- Drives the hollow input of a robot's forearm-roll gearbox from a motor that lies beside it.
- Pinion: 45 teeth, module 1, 20°, 13 mm wide. Its axis is 59 mm from the gear's.
- Datum: the end of the gearbox's input shaft. The shaft is 42 mm outside with a 29 mm bore, and has four M3 threads on 35.5 mm.
- A cable tube, 28 mm outside, passes through the middle.
- The gearbox's fixed case begins 6 mm beyond the datum. On the other side a wall stands 17.5 mm away. Screw bosses on it leave a clear circle of 80 mm as far as 13.5 mm from the datum; beyond that they stand in the circle.
- Up to 3,580 rpm and 2.6 N m at peak, reversing all day, in grease.
- Play at the teeth shows at the tool: keep it small.
- 200 a year.

The centre distance fixes the teeth: 2 x 59 - 45 = 73 at module 1. The tips then measure 75 mm and clear the bosses by 2.5 mm all round. The gear's face clears the feet of the bosses by 1.5 mm.

Tooth force is small, 2.6 N m / 36.5 mm = 71 N. Wear from constant reversing matters more, so the gear is 16MnCr5, turned, hobbed and case-hardened. The teeth are thinned by only 0.05 mm, to keep the backlash small.

- The face is 12 mm wide, within the pinion's 13, so a small error in axial position costs little contact.
- A 50 mm hub reaches 3 mm over the shaft's end, and its 42 mm recess centres the gear. It is ground after hardening, since a gear off centre would have tight and loose places. A grinding wheel can't finish a sharp inner corner, and the shaft's edge would ride on what is left there. So the corner has an undercut, turned before hardening: 0.3 mm deep into both the wall and the floor, and 1 mm wide along each. It ends 0.55 mm short of the screw holes, and its own corner is rounded by 0.2 mm. Beside the 0.5 mm chamfer at the mouth, that leaves 1.5 mm of ground wall to centre the gear. The hub stays 3 mm off the case.
- Four M3 screws clamp it axially. Their heads stand in the 5.5 mm left before the wall.
- The 29 mm bore continues the shaft's and leaves 0.5 mm round the tube.

CAD program (build123d, mm):

```python
"""Roll gear. z = 0 is the face under the screw heads; the end of the gearbox's shaft lies at z = 12, and the gearbox beyond it."""

import math
from build123d import *

DOWN = Rot(180, 0, 0)


def polar(radius, angle):
    return radius * math.cos(math.radians(angle)), radius * math.sin(math.radians(angle))


def bolt_circle(at, diameter, count, first=0.0):
    return [at * Pos(*polar(diameter / 2, first + 360 * k / count)) for k in range(count)]


CLEARANCE = {3: 3.4, 4: 4.5, 5: 5.5, 6: 6.6, 8: 9, 10: 11, 12: 13.5, 16: 18}
LEAD = 0.8
ROLL_MODULE = 1
ROLL_TEETH = (45, 73)
ROLL_BACKLASH = 0.05
ROLL_GEAR_WIDTH = 12
ROLL_GEAR_BORE = 29
ROLL_INPUT = 42
ROLL_INPUT_PCD = 35.5
ROLL_GEAR_PILOT = 3
ROLL_GEAR_HUB = 50
ROLL_GEAR_UNDERCUT = (1, 0.3)  # width and depth, in the recess's wall and floor: the grinding wheel runs out here
ROLL_GEAR_SCREWS = bolt_circle(DOWN, ROLL_INPUT_PCD, 4, 45)


def rounded_polygon(corners, plane=Plane.XY):
    """A sketch through (u, v) corners; a third number rounds that corner."""
    with BuildSketch(plane) as sketch:
        Polygon(*[c[:2] for c in corners], align=None)
        for u, v, radius in (c for c in corners if len(c) == 3):
            fillet(sketch.vertices().sort_by_distance((u, v, 0))[0], radius)
    return sketch.sketch


def turned(profile, *places, mode=Mode.ADD):
    """Revolves (diameter, height) corners about the z of each place."""
    solid = Solid.revolve(rounded_polygon([(c[0] / 2, *c[1:]) for c in profile], Plane.XZ).face(), 360, Axis.Z)
    add([solid.moved(place) for place in places or [Location()]], mode=mode)


def disc(diameter, low, high, *places, mode=Mode.ADD):
    turned([(0, low), (diameter, low), (diameter, high), (0, high)], *places, mode=mode)


def drilled(places, diameter, depth, above=0):
    disc(diameter, -depth, above, *places, mode=Mode.SUBTRACT)


def bored(places, diameter, depth, above=0, lead=LEAD):
    """A seat with a lead-in chamfer."""
    mouth = diameter + 2 * lead
    turned([(0, -depth), (diameter, -depth), (diameter, -lead), (mouth, 0), *[(mouth, above)] * bool(above), (0, above)], *places, mode=Mode.SUBTRACT)


def prism(sketch, low, high, *places, mode=Mode.ADD):
    solid = Solid.extrude(sketch.face().moved(Pos(0, 0, low)), (0, 0, high - low))
    add([solid.moved(place) for place in places or [Location()]], mode=mode)


def gear_outline(module, teeth, backlash):
    """Involute teeth of 20 degrees, the first on x."""
    pitch, pressure = module * teeth / 2, math.radians(20)
    base, tip, root = pitch * math.cos(pressure), pitch + module, pitch - 1.25 * module
    involute = lambda angle: math.tan(angle) - angle
    half = lambda r: math.degrees((math.pi * module / 2 - backlash) / (2 * pitch) + involute(pressure) - involute(math.acos(min(1, base / r))))
    radii, edges = (root, pitch - 0.1 * module, tip), []
    for k in range(teeth):
        turn = 360 * k / teeth
        up, down = ([polar(r, turn + way * half(r)) for r in radii[::-way]] for way in (-1, 1))
        edges += [Edge.make_three_point_arc(*up), Edge.make_line(up[-1], down[0]), Edge.make_three_point_arc(*down), Edge.make_line(down[-1], polar(root, turn + 360 / teeth - half(root)))]
    return Face(Wire(edges))


top = ROLL_GEAR_WIDTH + ROLL_GEAR_PILOT
with BuildPart() as gear:
    prism(gear_outline(ROLL_MODULE, ROLL_TEETH[1], ROLL_BACKLASH), 0, ROLL_GEAR_WIDTH)
    disc(ROLL_GEAR_HUB, ROLL_GEAR_WIDTH, top)
    bored([Pos(0, 0, top)], ROLL_INPUT, ROLL_GEAR_PILOT, lead=0.5)
    width, depth = ROLL_GEAR_UNDERCUT
    inner, outer = ROLL_INPUT - 2 * width, ROLL_INPUT + 2 * depth
    low, high = ROLL_GEAR_WIDTH - depth, ROLL_GEAR_WIDTH + width
    turned([(inner, low), (outer, low, 0.2), (outer, high), (inner, high)], mode=Mode.SUBTRACT)
    drilled([DOWN], ROLL_GEAR_BORE, top)
    drilled(ROLL_GEAR_SCREWS, CLEARANCE[3], ROLL_GEAR_WIDTH)

result = gear.part
```
